Air must not pass round the fixed stopper between the two sides of a vane chamber, at up to 7 bar either way. Your part is the seal round that stopper. In mm, with z from the chamber's middle and x from the shaft axis: the stopper's groove is 1.6 wide, and its floor is a frame from x 6.0 to 11.75 and to z ±8.75, with 0.6 corners. Outside it lie the polished hub, turning at radius 4.5; the bore at 13.25, which widens by 0.3 at z 3.75 and tapers back over 1.5 each way; and end walls at ±10.25 with 1.5 corners. Rubber collars turn with the hub, their 45° flanks rising from radius 4.5 at z ±9.25 to 5.5 at ±10.25. The stopper shifts up to 0.1 toward the bore at each stop. Everything is greased. Quantity: 5,000 a year.

The leak path is a closed loop, so the seal is a closed frame that stretches over the stopper into its groove. Compression-moulded NBR gives the shaped outline, which a bought ring could not follow into the corners.

The band is 1.1 mm wide in the 1.6 mm groove, leaving the rubber room to spread. Its outer edges are rounded by 0.4 mm.

Against bore and end walls it stands 0.2 mm proud, a squeeze of 0.2 / 1.7 = 12 %. On the hub it stands 0.35 mm proud, because the stopper can back away by 0.1 mm and about 0.25 must remain. More would only add drag on the turning hub.

Bevelled inner corners lie on the collars' flanks with 0.25 mm of squeeze. A ridge at z 3.75 fills the widened bore. It sits off centre, so the frame has a right and a wrong way round. Reversed, it leaves 0.3 - 0.2 = 0.1 mm open at the widened bore and air passes, so the fitter checks that the ridge is on the +z side before the chamber is closed.

The part in CadQuery (millimetres):

```python
"""Stopper seal."""

import math
import cadquery as cq

FRONT_L = 13.5
LEAD_IN = 0.3
BORE_D = 26.5
CHAMBER_L = 20.5
CHAMBER_CORNER = 1.5
FRONT_WALL = 3
FLARE, FLARE_L = 0.3, 1.5
SPIGOT_H = 4
GLAND_D = 10.1  # the shaft's exit beyond the end wall; the collar's crest is worked out from it
HUB_D = 9  # polished to Ra 0.2 for the stopper's seal
COLLAR_SQUEEZE = 0.15
WING_AT = 9.5  # widest place, from the axis
DRAFT = 1
GROOVE_DEPTH = 1.5
GROOVE_CORNER = 0.6
FRAME_W, FRAME_ROUND = 1.1, 0.4
FRAME_SQUEEZE = 0.2  # 12 % of the rubber
HUB_SQUEEZE = 0.35  # more on the hub, since the vane pushes the stopper back against the bore at each stop
CORNER_SQUEEZE = 0.25  # where its bevelled corners lie on the collars' smooth flanks
BORE_R = BORE_D / 2
HUB_R = HUB_D / 2
WALL_Z = CHAMBER_L / 2
FRONT_Z = WALL_Z + FRONT_WALL
JOINT_Z = FRONT_Z - FRONT_L
SPLIT_Z = JOINT_Z + SPIGOT_H
GLAND_R = GLAND_D / 2
MOUTH_R = GLAND_R + LEAD_IN
CREST_R = MOUTH_R + COLLAR_SQUEEZE
FLANK = CREST_R - HUB_R  # the collar rises from the hub to its crest at 45 degrees
SLOPE = math.tan(math.radians(DRAFT))


def plate(points, thickness):
    """A closed outline of (radius, z) points, extruded evenly to both sides of the axis."""
    return cq.Workplane("XZ").polyline(points).close().extrude(thickness / 2, both=True)


def chamber_section(start, grow=0):
    """The chamber's section from the radius start outward, grown by an even amount."""
    r, z = BORE_R + grow, WALL_Z + grow
    ridge = [(r, SPLIT_Z - FLARE_L), (r + FLARE, SPLIT_Z), (r, SPLIT_Z + FLARE_L)]
    return [(start, -z), (r, -z), *ridge, (r, z), (start, z)]


def flank_bevel(offset, side):
    """A collar's flank carried on past hub and end wall, and moved outward by offset."""
    r, z = CREST_R + offset * math.sqrt(2) + FLANK, WALL_Z + FLANK
    return [(0, side * (z - r)), (r, side * z), (0, side * z)]


def drafted(x0, x1, half):
    """An outline from x0 to x1, half wide to each side at the wings, and narrower away from them."""
    upper = [(x, half - SLOPE * abs(x - WING_AT)) for x in (x0, WING_AT, x1)]
    return upper + [(x, -y) for x, y in reversed(upper)]


# What the frame seal is stretched round
groove_floor = (
    plate(drafted(HUB_R + GROOVE_DEPTH, BORE_R - GROOVE_DEPTH, WALL_Z - GROOVE_DEPTH), 2 * FRAME_W)
    .edges("|Y")
    .edges("<X or >X")
    .fillet(GROOVE_CORNER)
)

seal = (
    plate(chamber_section(HUB_R - HUB_SQUEEZE, FRAME_SQUEEZE), FRAME_W)
    .edges("|Y")
    .edges("<Z or >Z")
    .edges(">X")
    .fillet(CHAMBER_CORNER + FRAME_SQUEEZE)
)
for side in (1, -1):
    seal = seal.cut(plate(flank_bevel(-CORNER_SQUEEZE, side), 2 * FRAME_W))
seal = seal.faces("<Y or >Y").edges().fillet(FRAME_ROUND).cut(groove_floor)

result = seal
```
